A fixed contact pin stands in SF6 at the end of a conductor that runs through a porcelain bushing. This part holds the conductor's inner end and shields the pin electrically.

- Datum: its seat on a disc spring, 50 mm across. It must hold the spring at 3 mm high, against 7 kN.
- The porcelain ends 7 mm outward of the datum, with a centring seat 25 mm across and 16 mm deep.
- The conductor has an M20 x 1.5 thread and ends 13 mm inward. From there an 18 mm pin reaches to 68 mm. Pin and conductor carry the 630 A.
- When closed, a nozzle 68 mm across surrounds the pin, its tip 17.5 mm from the datum. Its gas blast must escape.
- An earthed sensor ring of 90 mm bore begins 28 mm outward, its near inner edge rounded to 6 mm. The bushing is pushed in through this bore with the part already on it.
- Impulse voltage 125 kV.
- Output: 1,500 a year.

A bare pin and a plain nut would offer sharp edges to 125 kV. I therefore make the nut a cup, 86 mm across and 52 mm long, with every outer edge round. The estimated peak is 9.5 kV/mm, to be proved by test. The back edge has a 16 mm radius, which leaves 33 mm to the earthed sensor; a square edge would leave 29.

Inside, the cup is 72 mm wide, so the nozzle enters with 2 mm all round and stops 5.5 mm short of the floor. Six 12 mm holes in the wall let the blast out and take a hook spanner.

A 24.9 mm pilot reaches 14 mm into the porcelain and centres the conductor. The M20 thread runs through pilot and floor, and screwing the nut along it sets the spring's height.

The part carries no main current, so aluminium will do. It is turned from 90 mm bar, with pilot, seat and thread in one chucking, so that they run true. Tumbling rounds the edges of the holes.

The model, in FreeCAD:

```python
"""Contact nut."""

import math

import FreeCAD as App
import Part
from FreeCAD import Vector

PILOT_D = 25
PILOT_L = 21
ROD_D = 20
NUT_L = 13
SHIELD_D, SHIELD_BORE, SHIELD_L, SHIELD_VENTS, SHIELD_VENT_D, SHIELD_VENT_Z = 86, 72, 52, 6, 12, 27


def section(*corners):
    """Half the section of a round piece, as radius and height.

    A third number rounds that square corner or, if it is negative, chamfers it.
    """
    points = [Vector(c[0], 0, c[1]) for c in corners]
    edges, ends = [], []
    for i, c in enumerate(corners):
        point = points[i]
        size = abs(c[2]) if len(c) == 3 else 0
        back = (points[i - 1] - point).normalize() * size
        ahead = (points[(i + 1) % len(points)] - point).normalize() * size
        start, end = point + back, point + ahead
        ends.append((start, end))
        if size and c[2] > 0:
            middle = point + (back + ahead) * (1 - math.sqrt(0.5))
            edges.append(Part.Arc(start, middle, end).toShape())
        elif size:
            edges.append(Part.makeLine(start, end))
    for i in range(len(ends)):
        edges.append(Part.makeLine(ends[i - 1][1], ends[i][0]))
    return Part.Face(Part.Wire(Part.sortEdges(edges)[0]))


bore, pilot, r, cup, floor = ROD_D / 2, PILOT_D / 2 - 0.05, SHIELD_D / 2, SHIELD_BORE / 2, NUT_L - 1
lip = (r - cup) / 2 - 0.1
profile = section(
    (bore, -PILOT_L),
    (pilot, -PILOT_L, -0.8),
    (pilot, 0),
    (r, 0, 16),
    (r, SHIELD_L, lip),
    (cup, SHIELD_L, lip),
    (cup, floor, 8),
    (bore, floor),
)
nut = profile.revolve(Vector(0, 0, 0), Vector(0, 0, 1), 360)

# let the blast out, and take a hook spanner
vent = Part.makeCylinder(SHIELD_VENT_D / 2, cup, Vector(cup / 2, 0, SHIELD_VENT_Z), Vector(1, 0, 0))
vents = [vent.rotated(Vector(0, 0, 0), Vector(0, 0, 1), i * 360 / SHIELD_VENTS) for i in range(SHIELD_VENTS)]

result = nut.cut(vents)
Part.show(result)
```
